- Guides a wheel arm's coil spring and limits the arm's travel both ways. Two to a robot, 100 a year.
- Datum: z down from the underside of a fixed 2 mm bracket with a 12.2 mm hole. An M6 bolt comes down through it to z = 10.4.
- Spring: 18.4 inside, 22 outside, 75 free, 1.6 N/mm; fitted from z = 3 to 43.
- Arm: a 2 mm ledge, top at z = 43, with a slot 15 x 13 round the post's axis. It turns about a pin 100 mm to the side, at z = 53.
- Stops: 4.5° up and 3° down.
- An M4 x 40 screw, threaded up to its head, with a washer 20 across and 1.5 thick must draw the free spring together on the bench, then stay in as the lower stop.

Seat, guide and both stops share one axis, so I turn the post from 6061 aluminium.

A 12 mm spigot, 1.8 mm high, centres it in the bracket without standing through the sheet. Below come a seat 26 mm across and 3 mm thick, and a 16 mm guide inside the spring. The guide ends at z = 34.4, where the rising ledge meets it at 4.5°. A 9 mm neck passes the slot and ends at z = 50.8, which puts the washer where the ledge lands at 3° down.

Over the free spring the M4 screw still catches 9 mm of thread, so the lower end is tapped 11 mm deep. Driven home, it reaches up to z = 12.3. A 5 mm core therefore joins both threads. It gives the screw room, 1.9 mm short of the M6 bolt, and lets chips out.

The part in build123d (millimetres):

```python
"""Spring post. Spigot for the bracket, spring seat, spring guide with the bump stop at its end, and the neck that carries the droop washer.
With that washer and its long screw it cages the spring on the arm, so the arm is pinned in without force."""

import math
from build123d import *

BOARD = 9
DECK_TOP = 120
SHEET = 2
CHASSIS_T = 12
CHASSIS_TOP = DECK_TOP - BOARD
UNDERSIDE = CHASSIS_TOP - CHASSIS_T
PIVOT_Z = 44
BUMP, DROOP = 4.5, 3  # 13.5 up at the wheel, for a 13 mm sill; 9 down, where castors on that sill ask 7.2 and the foot of a 1:12 ramp 8.0
LEDGE_TOP = 10
HINGE_DROP = UNDERSIDE - PIVOT_Z
POST_AT, POST_SEAT, POST_D, POST_NECK, POST_SPIGOT = (100, -44), (26, 3), 16, 9, (12, 1.8)
POST_BOLT, POST_TAP, POST_CORE, STOP_TAP = (6, 35), 15, 5, 11  # M6 from the deck into the post's top; M4 in its neck
STOP_SCREW, STOP_WASHER = (4, 40), (4.3, 20, 1.5)  # the screw catches 9 of thread over the free spring, and draws it down onto the arm
POST_TOP = HINGE_DROP - SHEET
POST_BUMP = round(POST_TOP - LEDGE_TOP - (POST_AT[0] + POST_D / 2) * math.tan(math.radians(BUMP)) - 0.1, 1)  # the two stops, below the bracket
POST_L = round(POST_TOP - LEDGE_TOP + SHEET + (POST_AT[0] + STOP_WASHER[1] / 2) * math.tan(math.radians(DROOP)), 1)
CHAMFER = 0.5


def bend(before, at, after, radius):
    """Where a radius begins, peaks and ends in a corner."""
    a, b = (before - at).normalized(), (after - at).normalized()
    half = math.radians(a.get_angle(b)) / 2
    reach = radius / math.tan(half)
    return at + a * reach, at + (a + b).normalized() * (radius / math.sin(half) - radius), at + b * reach


def outline(corners, plane=Plane.XY):
    """A face through corners (u, v) or (u, v, radius), drawn on a plane."""
    points = [Vector(*c[:2]) for c in corners]
    turns = [bend(points[k - 1], p, points[(k + 1) % len(points)], c[2]) if len(c) > 2 else (p,) for k, (p, c) in enumerate(zip(points, corners))]
    edges = []
    for this, following in zip(turns, turns[1:] + turns[:1]):
        if len(this) > 1:
            edges.append(Edge.make_three_point_arc(*this))
        edges.append(Edge.make_line(this[-1], following[0]))
    face = Face(Wire(edges))
    return plane * (face if face.normal_at().Z > 0 else -face)


def turned(*profile):
    """A solid of revolution about z through (radius, z) corners."""
    return Solid.revolve(outline(profile, Plane.XZ), 360, Axis.Z)


def drilled(diameter, depth):
    """A blind hole with its drill point, from the origin toward +z."""
    return turned((0, 0), (diameter / 2, 0), (diameter / 2, depth), (0, depth + 0.3 * diameter))


def rod(diameter, start, end):
    return Solid.make_cylinder(diameter / 2, end - start, Plane.XY.offset(start))


def drill(places, *hole):
    """Takes a hole out of the piece being built at each place."""
    with Locations(*places):
        add(list(hole), mode=Mode.SUBTRACT)


spigot, top, seat, guide, neck, c = POST_SPIGOT[0] / 2, -POST_SPIGOT[1], POST_SEAT[0] / 2, POST_D / 2, POST_NECK / 2, CHAMFER
with BuildPart() as post:
    revolve(outline([(0, top), (spigot - c, top), (spigot, top + c), (spigot, 0), (seat, 0), (seat, POST_SEAT[1]), (guide, POST_SEAT[1]),
                     (guide, POST_BUMP - c), (guide - c, POST_BUMP), (neck, POST_BUMP), (neck, POST_L - c), (neck - c, POST_L), (0, POST_L)], Plane.XZ))
    drill([(0, 0, top)], rod(POST_BOLT[0], 0, POST_TAP), drilled(POST_CORE, POST_L - top - STOP_TAP))
    drill([(0, 0, POST_L)], rod(STOP_SCREW[0], -STOP_TAP, 0), turned((0, 0), (STOP_SCREW[0] / 2 + c, 0), (0, -STOP_SCREW[0] / 2 - c)))

result = post.part
```
